Moving conductor of a 15 A, 100 V snap switch. Datum: its rocking line, z upward, y from the middle.

- It rocks 5° either way in notches of two rails. These lie at y = 7.65 to 8.45 on both sides; the notches are 0.9 wide at the bottom, 1 deep.
- Side walls at y = ±9.0; floor 1.8 below the rocking line.
- Carries a bought contact rivet with a 1.5 mm shank at y = 4.5, z = 8.5. On the other swing it rests on a post at y = -4.5.
- A coil spring, 2.5 outside and 1.9 inside, stands on it in the middle at z = 3.4, with about 3.4 N. The spring's far end is on a ball, centre z = 6.9, that swings between x = -1.4 and 1.4 and must throw the blade across.
- The ball's stem, 3 mm thick, comes down the middle; a lever hub limits the height to z = 11.2 elsewhere.
- 40,000 operations; 200,000 pieces a year.

The blade carries current and must tip readily, which asks for thin, flat metal: brass C260, 0.5 mm thick, from a compound die.

Thickness matters most at the foot. When the ball has swung fully across, the spring's line passes about 0.7 mm beside the foot's centre, and 1.3 mm beside it once the blade is upright. From there the blade tips about the foot's leading edge, which uses up 0.25 mm of the 1.3. A thicker foot would leave less leverage and could stand upright under the spring.

The foot is 17.7 mm wide, so it overhangs both rails and cannot slip off sideways. Two arms, 4.6 mm wide, rise 4.4 mm apart and leave room for the ball's stem. One carries the contact, the other lands on the post. A tang 1.7 mm wide at its root enters the spring and locates it.

At the rivet hole, 3.0 x 0.5 mm remains: 15 / 1.5 = 10 A/mm², over a short length. Temperature rise is to be tested. Silver plating protects the edge, since the current crosses it.

The rivet hole is 1.6 mm. At 1.5 mm, the size of the shank itself, it would leave the rivet no clearance to enter; setting the rivet fills the gap.

The model, in CadQuery:

```python
"""Blade."""

import cadquery as cq

CORNER_R = 0.3  # of small stampings
BLADE_W = 17.7
BLADE_FOOT = 3.4
TANG_W = 1.7
TANG_H = 0.9
BLADE_T = 0.5  # thin, so that it can't stand upright on its foot under the spring
CONTACT_Y, CONTACT_UP, CONTACT_ARM = 4.5, 8.5, 4.6
CONTACT_SHANK = 1.5
RIVET_HOLE = CONTACT_SHANK + 0.1  # lets the shank enter; setting the rivet fills the gap
BLADE_HALF = [(BLADE_W / 2, 0), (BLADE_W / 2, BLADE_FOOT), (CONTACT_Y + CONTACT_ARM / 2, BLADE_FOOT),
              (CONTACT_Y + CONTACT_ARM / 2, CONTACT_UP + CONTACT_ARM / 2), (CONTACT_Y - CONTACT_ARM / 2, CONTACT_UP + CONTACT_ARM / 2),
              (CONTACT_Y - CONTACT_ARM / 2, BLADE_FOOT), (TANG_W / 2, BLADE_FOOT), (TANG_W / 2 - 0.2, BLADE_FOOT + TANG_H)]
BLADE_OUTLINE = BLADE_HALF + [(-y, z) for y, z in reversed(BLADE_HALF)]

blade = (
    cq.Workplane("YZ")
    .polyline(BLADE_OUTLINE)
    .close()
    .extrude(BLADE_T / 2, both=True)
    .edges("|X")
    .fillet(CORNER_R)
)
shank_hole = (
    cq.Workplane("YZ")
    .moveTo(CONTACT_Y, CONTACT_UP)
    .circle(RIVET_HOLE / 2)
    .extrude(BLADE_T, both=True)
)

result = blade.cut(shank_hole)
```
